On each side of a load-carrying vehicle, a rocking arm joins a driven wheel in front to a caster behind, so that both stay on the floor.

Datum: pivot axis, x forward, y up, in mm.
- Pivot: a pin with a 35.06 press seat, clamped from both sides.
- A wheel-drive plate lies on the outboard face. M10 screws at (90, 10), (49, 42) and (49, -9); 8 mm dowels at (86, 43) and (86, -11). It comes off for repair; the dowels stay.
- The drive's gearbox fills the space beyond x = 102.
- The caster bolts to a steel pad 120 x 90 x 9.5, centred at x = -205, underside at y = 25.
- Travel is 3° each way, ended by flat steel stops at y = -34.6, 66 in front of and behind the pivot.
- From about 1° on, the underside presses on rubber buffers, 25 in diameter, 87 in front of and behind the pivot, with their tops at y = -32.1.
- Loads: 3 kN at the wheel, 59 outboard of the arm's middle; 2.5 kN at the caster, up to 25 behind its centre.
- 600 a year, indoors.

All the interfaces lie in or on one upright plane, so the arm is a single plate: 19.05 mm S355, laser-cut and drilled. The pin's bore and the dowel holes are finished in one set-up, because they fix the wheel's position relative to the pivot.

The thickness gives the M10 screws full threads in the arm and the pin a long press seat. Both mouths of the bore have a 0.5 mm lead-in.

The underside is a shallow V with flanks at 3°. At either end of travel a flank lies flat on its stop instead of striking with an edge.

The rear rises over the caster's pad and is welded to it. The arm is weakest at the pad's front edge, where it is 25.5 mm high. There the caster's 2.5 kN on a 70 mm lever gives 175 N m / 2,060 mm³ = 85 MPa. At the pivot the section is 69 mm high, less the bore. There the caster's 2.5 kN on a 230 mm lever, 575 N m, gives about 44 MPa in bending, and the wheel's 450 N m about 35 MPa.

The front ends at x = 100, just clear of the gearbox.

The part in FreeCAD (millimetres):

```python
"""Rocker arm. About its pivot: the drive plate in front, the caster's pad behind."""

import FreeCAD as App
import Part
from FreeCAD import Vector
from math import cos, radians, sin, tan

SIDES = (1, -1)
T_BELLY = 7.94
T_PAD = 9.53
T_ARM = 19.05
GROUND = 25
Z_BELLY = GROUND + T_BELLY
WHEEL_D = 180
AXLE_Z = WHEEL_D / 2
PIVOT_Y = -150
PIVOT_Z = 80
ROCK = 3
PIN_SEAT_D = 35
BUFFER_H = 15
BUFFER_SQUEEZE = 2.5
ARM_STOP_Z = Z_BELLY + BUFFER_H - BUFFER_SQUEEZE  # the steel stops' height above the floor; there the rubber buffers are squeezed by 2.5
ARM_END, JOINT_DOWEL_D = 50, 8  # the arm ends so far behind the axle; the drive plate slips on its dowels, and is screwed on its outer face
JOINT_SCREWS, JOINT_DOWELS = [(-60, 0), (-101, 32), (-101, -19)], [(-64, 33), (-64, -21)]  # from the axle; the heads lie inside and outside the wheel's rim
CASTER_Y = 355
CASTER_H = 105
CASTER_PLATE = (120, 90)
DRIVE_BOX = 90


def drill(part, *groups):
    """Takes groups of holes out of the part that is being built."""
    return part.cut([Part.makeCylinder(d / 2, T_ARM, Vector(x, y, 0)) for spots, d in groups for x, y in spots])


def outline(corners):
    """A face through corners (x, y) or (x, y, radius)."""
    points = [Vector(c[0], c[1], 0) for c in corners]
    edges = []
    bends = []
    for i, corner in enumerate(corners):
        p = points[i]
        if len(corner) == 2:
            bends.append((p, None, p))
            continue
        radius = corner[2]
        back = (points[i - 1] - p).normalize()
        ahead = (points[(i + 1) % len(points)] - p).normalize()
        half = back.getAngle(ahead) / 2
        trim = radius / tan(half)
        middle = p + (back + ahead).normalize() * (radius / sin(half) - radius)
        bends.append((p + back * trim, middle, p + ahead * trim))
    for i, (start, middle, finish) in enumerate(bends):
        edges.append(Part.LineSegment(bends[i - 1][2], start).toShape())
        if middle is not None:
            edges.append(Part.Arc(start, middle, finish).toShape())
    return Part.Face(Part.Wire(edges))


def spots_of(place, spots):
    """Spots of a piece, as they lie in plan under its place."""
    return [(place[0] + x, place[1] + y) for x, y in spots]


PAD_TOP, PAD_UNDER = CASTER_H + T_PAD - PIVOT_Z, CASTER_H - 5 - PIVOT_Z  # above the pivot
AXLE = (-PIVOT_Y, AXLE_Z - PIVOT_Z)  # the wheel's axis on the arm
ARM_SCREWS, ARM_DOWELS = spots_of(AXLE, JOINT_SCREWS), spots_of(AXLE, JOINT_DOWELS)
ARM_HOLES = [(ARM_SCREWS, 10), (ARM_DOWELS, JOINT_DOWEL_D)]
LEAD_IN = 0.5


def lead_in(part, d, z):
    """The mouth, at height z, of each bore of diameter d."""
    return [e for e in part.Edges if isinstance(e.Curve, Part.Circle) and abs(e.Curve.Radius - d / 2) < 0.001 and abs(e.Curve.Center.z - z) < 0.001]


def keel(x, stop_z):
    """A point of the underside, x from the pivot: a shallow V, whose flanks land flat on stops of that height."""
    return x, (stop_z - PIVOT_Z) / cos(radians(ROCK)) + abs(x) * tan(radians(ROCK))


end, top = AXLE[0] - ARM_END, AXLE[1] + DRIVE_BOX / 2
pad_front, pad_rear = (-CASTER_Y - PIVOT_Y + s * CASTER_PLATE[1] / 2 for s in SIDES)
profile = outline([(*keel(-end - 4, ARM_STOP_Z), 6), keel(0, ARM_STOP_Z), (*keel(end, ARM_STOP_Z), 3), (end, top, 6), (32, top, 20), (10, 34, 20), (-70, 34, 40),
                   (pad_front + 15, 60, 40), (pad_rear + 25, 60, 20), (pad_rear + 5, 48, 10), (pad_rear + 5, PAD_TOP),
                   (pad_front + 0.2, PAD_TOP), (pad_front + 0.2, PAD_UNDER), (pad_front + 22, PAD_UNDER, 10)])
arm = profile.extrude(Vector(0, 0, T_ARM))
arm = arm.cut(Part.makeCylinder(PIN_SEAT_D / 2, T_ARM))
arm = arm.makeChamfer(LEAD_IN, [edge for z in (0, T_ARM) for edge in lead_in(arm, PIN_SEAT_D, z)])
arm = drill(arm, *ARM_HOLES)

result = arm
Part.show(result)
```
